Each end of a wound stator tooth needs a piece that keeps the coil off the iron and in its place, in a 200 V motor. Radii are from the shaft axis and heights from the tooth's end: the tooth is 11 wide from 36.1 to 53, with a shoe 15.8 wide at 35, and over its last 3.0 mm the flanks and the yoke are cut back by 0.85 and the shoe is left out, down to the bore at 34.5; liners 0.25 thick cover the walls of the winding slots; a 6.2 × 2.2 slot in the iron lies at 56. The coil has three layers of wire 1.5 over its enamel and starts upright at 54.6, 2.5 off centre; at the rear, a 1.6 board lies 7 high, with a notch 1.8 wide from its rim that ends round a centre at 55.5, 3 off centre on the side away from the coil's start; at the front a cast wall stands at 58.4, and 480,000 pieces are used a year.

With posts, skirts and a wire guide in one small piece, this is an injection moulding. Glass-filled, flame-retardant PBT insulates and stays stiff under the wire. One shape serves both ends of the tooth, so one mould is enough.

A rounded saddle 1.5 mm high leads the wire over the end. Skirts 0.8 mm thick reach 2.9 mm into the slot and fill the step in the iron. The outer supports are 6.2 mm high, because the saddle and three layers come to about 6.1 mm.

A slotted fork holds the coil's start upright. Its slot is 1.55 mm wide at the floor and 1.63 mm at the top, because a slot cut to the bare wire's 1.4 mm would be 0.1 mm too narrow for the wire over its enamel. A 7 mm post carries the board, and a tapered peg on it places the board. A second peg, 6 × 2 mm, enters the iron. The plate ends at 57.3 mm, about 1 mm clear of the cast wall. The mould parts on the face that lies on the iron, with 1° of draft on the plate, the supports and the post. The skirts have 0.5° on each face, which thins them to about 0.75 mm at their tips: with none, their 2.9 mm of glass-filled wall would drag on the steel as the piece leaves the mould.

The model, in CadQuery:

```python
"""End insulator."""

import math
import cadquery as cq

TOOTH_W, YOKE_AT = 11, 53
SHOE_ROOT, SHOE_TIP, SHOE_W = 36.1, 35, 15.8
SLOT_R = 0.6
PEG_AT = 56
PEG_L = 6
PEG_W = 2
PEG_H = 2.5
SKIRT_T = 0.8
SKIRT_L = 2.9
LINER_T = 0.25
SADDLE_H = 1.5
PLATE_END = 57.3  # stays clear of the cast wall at the front
SUPPORT_T, SUPPORT_H, SUPPORT_GAP, SUPPORT_SPAN = 1.6, 6.2, 15, 26.6
INNER_SUPPORT_AT, INNER_SUPPORT_T, INNER_SUPPORT_H = 34.6, 1.4, 4.5
FORK_W, FORK_BACK, FORK_AHEAD = 3.3, 1.7, 0.8  # holds the start of the coil upright
FORK_SLOT_W = 1.55  # at its floor: passes the wire over its enamel
POST_AT = (55.5, 3)
POST_D = 2.8
POST_H = 7
POST_PEG_D = 1.6
MOULD_DRAFT = 1
WIRE_PITCH = 1.52  # the wire is 1.5 over the enamel
COIL_START = (54.6, -2.5)
BOARD_T = 1.6


def lean(depth, degrees):
    return depth * math.tan(math.radians(degrees))


def outline(points):
    """A face through (u, v) or (u, v, corner radius)."""
    face = cq.Sketch().polygon([p[:2] for p in points + points[:1]])
    for u, v, radius in (p for p in points if len(p) == 3):
        face = face.reset().vertices(cq.selectors.NearestToPointSelector((u, v, 0))).fillet(radius)
    return face.reset()


half, inner, span = TOOTH_W / 2 + LINER_T, INNER_SUPPORT_AT + INNER_SUPPORT_T, SUPPORT_SPAN / 2

# saddle over the tooth's end
insulator = (
    cq.Workplane(origin=(inner - 0.5, 0, 0))
    .box(YOKE_AT - inner + 1, 2 * half, SADDLE_H + 0.01, centered=(False, True, False))
    .edges("|X and >Z")
    .fillet(SADDLE_H)
)

# plate on the yoke, and the peg that enters it
back = YOKE_AT + SUPPORT_T + 0.4
plate = (
    cq.Workplane()
    .placeSketch(outline([(YOKE_AT, -span), (back, -span), (PLATE_END, -PEG_L / 2 - 1), (PLATE_END, PEG_L / 2 + 1), (back, span), (YOKE_AT, span)]))
    .extrude(SADDLE_H + 0.01, taper=MOULD_DRAFT)
)
peg = cq.Workplane().center(PEG_AT, 0).slot2D(PEG_L, PEG_W, 90).extrude(-PEG_H, taper=MOULD_DRAFT)
insulator = insulator.union(plate).union(peg)

# skirts along shoe, flank and yoke of both slots
neck = TOOTH_W / 2 - SKIRT_T
skirt = (
    cq.Workplane()
    .placeSketch(outline([(INNER_SUPPORT_AT, neck), (YOKE_AT + SKIRT_T, neck, SLOT_R + SKIRT_T), (YOKE_AT + SKIRT_T, span), (YOKE_AT, span), (YOKE_AT, TOOTH_W / 2, SLOT_R),
                          (SHOE_ROOT, TOOTH_W / 2, SLOT_R), (SHOE_TIP, SHOE_W / 2), (SHOE_TIP - SKIRT_T, SHOE_W / 2)]))
    .extrude(-SKIRT_L, taper=MOULD_DRAFT / 2)
)
insulator = insulator.union(skirt).union(skirt.mirror("XZ"))

# supports that keep the coil in
supports = (
    cq.Workplane()
    .pushPoints([(YOKE_AT + SUPPORT_T / 2, way * (SUPPORT_SPAN + SUPPORT_GAP) / 4) for way in (-1, 1)])
    .rect(SUPPORT_T, (SUPPORT_SPAN - SUPPORT_GAP) / 2)
    .extrude(SUPPORT_H, taper=MOULD_DRAFT)
)
inner_support = (
    cq.Workplane(origin=(inner - INNER_SUPPORT_T / 2, 0, 0))
    .placeSketch(cq.Sketch().rect(INNER_SUPPORT_T, SHOE_W + 1).vertices().fillet(0.5).reset())
    .extrude(INNER_SUPPORT_H, taper=MOULD_DRAFT)
)
insulator = insulator.union(supports).union(inner_support)

# fork round the coil's start, open toward its first turn
first = (YOKE_AT - LINER_T - WIRE_PITCH / 2, half + WIRE_PITCH / 2)
toward = (first[0] - COIL_START[0], first[1] - COIL_START[1], 0)
fork = (
    cq.Workplane(cq.Plane((*COIL_START, 0), toward, (0, 0, 1)))
    .center((FORK_AHEAD - FORK_BACK) / 2, 0)
    .rect(FORK_BACK + FORK_AHEAD, FORK_W)
    .extrude(SUPPORT_H, taper=MOULD_DRAFT / 2)
)
fork_slot = (
    cq.Workplane(cq.Plane((*COIL_START, SADDLE_H + 0.01), toward, (0, 0, 1)))
    .center(FORK_W / 2, 0)
    .slot2D(FORK_W + FORK_SLOT_W, FORK_SLOT_W)
    .extrude(SUPPORT_H, taper=-MOULD_DRAFT / 2)
)
insulator = insulator.union(fork).cut(fork_slot)

# post and peg for the connection board
post = cq.Solid.makeCone(POST_D / 2 + lean(POST_H, MOULD_DRAFT), POST_D / 2, POST_H, pnt=cq.Vector(*POST_AT, 0))
post_peg = cq.Solid.makeCone(POST_PEG_D / 2, POST_PEG_D / 2 - 0.3, BOARD_T, pnt=cq.Vector(*POST_AT, POST_H))
insulator = insulator.union(cq.Workplane(obj=post)).union(cq.Workplane(obj=post_peg))

result = insulator
```
